This housing holds a truck's computer and radio, high on the mast. A separate front cover with the screen closes it.

Datum: the middle of its back; depth is forward, and left and right are as seen from behind.
- The back lies on a steel bracket, 656 mm wide. Four M8 screws, 540 × 250 apart, also clamp an inner plate of 580 × 318 that carries the electronics. Cables enter by a 44 mm hole, 125 below the middle.
- The front cover slips over the outside, 612 × 340 inside. It is held by M5 screws at top and bottom, 215 to each side, at depth 121.
- On top: two antennas (10.5 mm holes) at ±278 and a 22 mm cable hole at 120 to the right, all at depth 75.
- A 60 mm fan, an outlet filter with screws 78 mm apart each way, and a 22.3 mm service socket need places.
- About 70 W of heat; dusty air; low weight.
- 300 a year.

A box with one open face is a single folded sheet: four walls up from the back. I use 2 mm aluminium, laser-cut with all its openings, folded and powder-coated. It is light so high up. The electronics hang on the inner plate and not on the walls, so 2 mm is enough.

The box is 610 × 338 mm, which leaves 1 mm all round inside the front cover, and 130 deep, so the cover's screws at 121 still find wall. Their 6.4 mm holes take clinch nuts, because 2 mm is too thin for an M5 thread.

Cooling decides the other openings. The fan sits in the left wall, 58 mm above the middle. The outlet is in the underside near the right end: six slots of 5 × 60 mm, about 1,800 mm², behind the filter. Air should therefore cross the whole box, and dust can't fall in through the slots. The air that the fan blows in would bring its dust along, and the filter on the outlet can't stop that: a 60 mm filter guard goes on outside, on the fan's four screw holes. I ask the fan's designer for it in place of a plain finger guard, with M4 × 40 screws: wall, fan and lock nut take 2 + 25 + 5 = 32 mm, which leaves 8 mm for the guard. The 1 mm gap round the front cover would be open over 612 × 340 − 610 × 338 = 1,900 mm², more than the slots, so much of the air would leave there: a strip of soft foam, 6 mm wide and 4 mm thick, goes round the outside of the box at depth 107 to 113, where the cover's rear edge, at 112, presses on it. Inside the gap, the cover would push the foam off as it slips on. And the cable holes would leak on the way: in the 40 mm bore of the 44 mm hole's grommet, the eight cables leave about 1,050 mm² open, and in the 18 mm bore of the top hole's, two cables leave about 200 mm². A slit foam plug fills each. The service socket is in the underside too, where a plug hangs out of the way.

The model, in FreeCAD:

```python
"""Controller case."""

import math

import FreeCAD as App
import Part
from FreeCAD import Vector

SIDES = (-1, 1)
CLEAR = {3: 3.4, 4: 4.5, 5: 5.5, 6: 6.6, 8: 9, 10: 11, 12: 13.5, 16: 17.5}  # ISO 273, medium
PANEL_HOLE = 22.3  # IEC 60947-5-1

XY = App.Placement()
XZ = App.Placement(Vector(), App.Rotation(Vector(1, 0, 0), 90))  # normal -y
YZ = App.Placement(Vector(), App.Rotation(Vector(1, 1, 1), 120))  # normal +x


def grid(w, h, x=0, y=0):
    return [(x + a * w / 2, y + b * h / 2) for a in SIDES for b in SIDES]


BRACKET_X = -350
CASE_Z, CASE = 1597, (610, 338, 130, 2)
CASE_SCREWS, CASE_WAY = grid(540, 250), (0, -125)
BEZEL_SCREW_X = -471
BEZEL_SCREW_Y = 215
FAN_X = -418
FAN_Z = 1655
FAN = 60
FAN_SCREWS = grid(50, 50)
FILTER_AT = (-410, 240)
FILTER_SCREWS = grid(78, 78)
SERVICE_AT = (-380, 165)
ANTENNA_X, ANTENNA_Y, SHELF_WAY_Y = -425, 278, 120


def folded(out, depth, t):
    """The section of a sheet that is bent up from the bottom into a wall."""
    x, y, c = out - 2 * t, 2 * t, math.sqrt(0.5)  # centre of the bend
    start, end = Vector(out - 4 * t, 0, 0), Vector(out - 4 * t, t, 0)
    outer = [Vector(x, 0, 0), Vector(x + 2 * t * c, y - 2 * t * c, 0), Vector(out, y, 0)]
    inner = [Vector(out - t, y, 0), Vector(x + t * c, y - t * c, 0), Vector(x, t, 0)]
    rim = [Vector(out, depth, 0), Vector(out - t, depth, 0)]
    curves = [
        Part.LineSegment(start, outer[0]),
        Part.Arc(*outer),
        Part.LineSegment(outer[2], rim[0]),
        Part.LineSegment(rim[0], rim[1]),
        Part.LineSegment(rim[1], inner[0]),
        Part.Arc(*inner),
        Part.LineSegment(inner[2], end),
        Part.LineSegment(end, start),
    ]
    return Part.Face(Part.Wire([curve.toShape() for curve in curves]))


def span(size, middle=0):
    return middle - size / 2, middle + size / 2


def block(x, y, z, radius=0, plane=XY):
    box = Part.makeBox(x[1] - x[0], y[1] - y[0], z[1] - z[0], Vector(x[0], y[0], z[0]))
    if radius:
        box = box.makeFillet(radius, [e for e in box.Edges if e.BoundBox.ZLength > (z[1] - z[0]) / 2])
    return box.transformed(plane.toMatrix())


def holes(d, z, points=((0, 0),), plane=XY):
    return [
        Part.makeCylinder(d / 2, z[1] - z[0], Vector(x, y, z[0])).transformed(plane.toMatrix())
        for x, y in points
    ]


def tray(w, h, depth, t, walls=(0, 90, 180, 270)):
    """A folded box with its bottom on z = 0, and a wall toward each of these angles."""
    bottom = block(span(w - 4 * t), span(h - 4 * t), (0, t))
    parts = []
    for angle in walls:
        out, long = (w / 2, h) if angle % 180 == 0 else (h / 2, w)
        plane = App.Placement(Vector(), App.Rotation(Vector(0, 0, 1), angle)) * XZ
        bend = folded(out, depth, t).translated(Vector(0, 0, -(long - 4 * t) / 2))
        parts.append(bend.extrude(Vector(0, 0, long - 4 * t)).transformed(plane.toMatrix()))
        parts.append(block((out - t, out), (3 * t, depth), span(long - 2 * t - 0.6), plane=plane))
    return bottom.multiFuse(parts).removeSplitter()


def shifted(points, x, y):
    return [(x + u, y + v) for u, v in points]


w, h, _, t = CASE
top, fan = (-h / 2, t - h / 2), (FAN_Z - CASE_Z, BRACKET_X - FAN_X)
bottom, (outlet, service) = (h / 2 - t, h / 2), [(-y, BRACKET_X - x) for x, y in (FILTER_AT, SERVICE_AT)]

case = tray(*CASE)  # outside, depth 107 to 113 stays free for the foam strip
cuts = holes(CLEAR[8], (0, t), CASE_SCREWS)
cuts += holes(44, (0, t), [CASE_WAY])
cuts += holes(6.4, span(h), [(s * BEZEL_SCREW_Y, BRACKET_X - BEZEL_SCREW_X) for s in SIDES], XZ)
cuts += holes(10.5, top, [(s * ANTENNA_Y, BRACKET_X - ANTENNA_X) for s in SIDES], XZ)
cuts += holes(22, top, [(-SHELF_WAY_Y, BRACKET_X - ANTENNA_X)], XZ)
cuts += holes(FAN - 6, (w / 2 - t, w / 2), [fan], YZ)  # behind a filter guard
cuts += holes(CLEAR[4], (w / 2 - t, w / 2), shifted(FAN_SCREWS, *fan), YZ)
for k in range(6):  # air outlet in the underside
    cuts.append(block(span(5, outlet[0] - 30 + 12 * k), span(60, outlet[1]), bottom, 2, XZ))
cuts += holes(CLEAR[4], bottom, shifted(FILTER_SCREWS, *outlet), XZ)
cuts += holes(PANEL_HOLE, bottom, [service], XZ)

result = case.cut(cuts)
Part.show(result)
```
